- Need: 400 a year, to carry the axle of a wheel pair in the suspension of a tracked robot.
- All distances are from the middle plane of the arm, a 20 mm steel plate with a 56 mm bore.
- Two sealed ball bearings, 20 × 47 × 14 mm, sit one at each end; their outer faces must stand 28 mm from the plane.
- A wheel runs on each side, with its rim's middle at 47.5 mm. One may carry the whole 3.1 kN; at the front, the two may share a blow of 15 kN.
- The track's guide horns pass on both sides, from 21 to 32 mm out and down to 31 mm from the axis.
- The hub must not creep in the arm. It works in mud and shocks.

A shared blow puts 7.5 kN on each bearing, above the 6.6 kN that this size bears at rest; the hub can't change that, and the bearings may be dented. With 3.1 kN on one wheel, the nearer bearing takes 3.1 × (47.5 + 21) / 42 = 5.1 kN. The bearings therefore stand as far apart as their given faces allow, far beyond the arm's own 20 mm.

The hub is a 56 mm long sleeve. Each end has a 14 mm deep seat of 46.99 mm, a light press for the bearing, against a 41 mm bore between them that serves as shoulder.

Only the 20 mm inside the arm are 56.08 mm in diameter, 0.08 over the bore, which holds the hub by friction. The rest is 55.6 mm, so it slips through before the press begins and clears the horns by 3.2 mm. A 61 mm collar, 3 mm wide, meets the arm's face and fixes the depth; it ends at 13 mm, short of the horns.

C45 thick-walled tube leaves little to bore out.

The part in build123d (millimetres):

```python
"""Wheel hub."""

from build123d import *

PLATE_T = 20
WHEEL_BEARING = (20, 47, 14)
HUB_D = 56
HUB_HALF = 28
PRESS, SEAT = 0.08, 0.01  # interference on the diameter of hubs, and of bearing rings (k5 and M7)


def section(*corners):
    """Half the section of a round piece, from corners (diameter, z) or (diameter, z, chamfer)."""
    spots, points = [Vector(c[0] / 2, 0, c[1]) for c in corners], []
    for k, c in enumerate(corners):
        beside = (spots[k - 1], spots[(k + 1) % len(spots)])
        points += [spots[k] + (p - spots[k]).normalized() * c[2] for p in beside] if len(c) > 2 else [spots[k]]
    return Face(Wire.make_polygon(points))


half, seat, inner = PLATE_T / 2, WHEEL_BEARING[1] - SEAT, HUB_HALF - WHEEL_BEARING[2]
with BuildPart() as hub:
    revolve(section((seat, -HUB_HALF, 0.5), (HUB_D - 0.4, -HUB_HALF, 0.8), (HUB_D - 0.4, -half - 1), (HUB_D + PRESS, -half), (HUB_D + PRESS, half), (HUB_D + 5, half), (HUB_D + 5, half + 3, 0.5),
                    (HUB_D - 0.4, half + 3), (HUB_D - 0.4, HUB_HALF, 0.8), (seat, HUB_HALF, 0.5), (seat, inner), (seat - 6, inner), (seat - 6, -inner), (seat, -inner)))

result = hub.part
```
